A tap's diverter is a drop-in unit: two ceramic discs under a housing, with a spindle coming out. This part is the housing. Heights are from the floor of its bore in the tap's body.

- Body bore: 21 mm, smooth to 12.5 mm.
- On the floor: a 2 mm rubber gasket to be squeezed to 1.6 mm, then a fixed disc 20.8 mm wide and 3 mm thick. The disc has two opposite rim notches, 5.2 mm wide, down to 9.45 mm radius. The gasket is notched in the same places, 4.6 mm wide, down to 9.75 mm radius, so that it grips what passes through.
- Moving disc: sweeps 9.45 mm radius, up to 8.6 mm.
- Spindle: head 15.8 mm wide from 12 mm, thrust washer up to 14.7 mm, then a 7.94 mm shaft with two O-rings; clip at 26.3 mm.
- Clamping nut: bears at 16.5 mm, 11.5 mm bore, top at 25.5 mm.
- Water at 90 °C fills it; 25 bar proof lifts it with 866 N. No leak outward.
- 30,000 a year.

The gasket's squeeze must not depend on how hard the nut is turned. So the shell has two legs, 5 mm wide, that pass through the notches of disc and gasket and stand on the floor. They are 4.6 mm long: 1.6 mm of squeezed gasket and 3 mm of disc. The rim between them presses the disc down.

It is turned from CW617N brass, and the legs are left by milling away the rest of the rim. The bore is 19.1 mm round the moving disc, which leaves a 0.9 mm rim, then 16.4 mm round the spindle's head.

An outer groove with an 18.6 mm root squeezes a 1.5 mm O-ring by 20% in the body's bore. Only 1.1 mm of brass is left beneath it.

Above the shoulder for the nut, an 11.3 mm neck runs up to 26.1 mm. It gives the spindle's two O-rings a long 8 mm bore and ends just under the clip.

The part in CadQuery (millimetres):

```python
"""Diverter shell. Its rim clamps the fixed disc, and two legs that stand on the body's floor set the gasket's squeeze."""

import cadquery as cq

SHELL_SEAT = 21
DISC_FLOOR = 7
GASKET_T = 2
SQUEEZE = 0.4
FIXED_T = 3
MOVING_T = 4
SPRING_L = 3.4
FIXED_H = DISC_FLOOR + GASKET_T - SQUEEZE
MOVING_H = FIXED_H + FIXED_T
SPINDLE_H = MOVING_H + MOVING_T + SPRING_L
SPINDLE_BORE = 8
HEAD_T = 1.7
THRUST_T = 1
SHELL_D, SHELL_IN, HEAD_ROOM, SHELL_NECK, SHELL_STEP, SHELL_TOP, SHELL_L, LEG_W = SHELL_SEAT - 0.1, 19.1, 16.4, 11.3, 9, 16.5, 26.1, 5  # lengths from the floor
LEG_L, THRUST_AT, SHELL_GROOVE = MOVING_H - DISC_FLOOR, SPINDLE_H + HEAD_T + THRUST_T - DISC_FLOOR, (18.6, SHELL_STEP + 1, 2)
SHELL_OUT = [(SHELL_D - 0.4, 0), (SHELL_D, 0.4), (SHELL_D, SHELL_TOP), (SHELL_NECK, SHELL_TOP), (SHELL_NECK, SHELL_L - 0.4), (SHELL_NECK - 0.8, SHELL_L)]
SHELL_BORE = [(SHELL_IN, 0), (SHELL_IN, SHELL_STEP), (HEAD_ROOM, SHELL_STEP), (HEAD_ROOM, THRUST_AT), (SPINDLE_BORE + 0.8, THRUST_AT), (SPINDLE_BORE, THRUST_AT + 0.8), (SPINDLE_BORE, SHELL_L)]


def band(inner, outer, start, width):
    """Half section of a plain ring."""
    return profile([(outer, start), (outer, start + width)], inner)


def profile(outside, bore=0):
    """Half section of a round piece from (diameter, z) corners; the bore is such a list or one diameter."""
    bore = bore if isinstance(bore, list) else [(bore, outside[0][1]), (bore, outside[-1][1])]
    return cq.Workplane("XZ").polyline([(d / 2, z) for d, z in outside + bore[::-1]]).close()


def turned(outside, bore=0, grooves=()):
    body = profile(outside, bore).revolve(360, (0, 0, 0), (0, 1, 0))
    for root, start, width in grooves:
        groove = band(root, max(outside)[0] + 1, start, width).revolve(360, (0, 0, 0), (0, 1, 0))
        body = body.cut(groove)
    return body


legs = cq.Workplane("XY").rect(LEG_W, 2 * SHELL_D).extrude(LEG_L)
around_legs = cq.Workplane("XY").circle(SHELL_SEAT).extrude(LEG_L).cut(legs)

result = turned(SHELL_OUT, SHELL_BORE, [SHELL_GROOVE]).cut(around_legs)
```
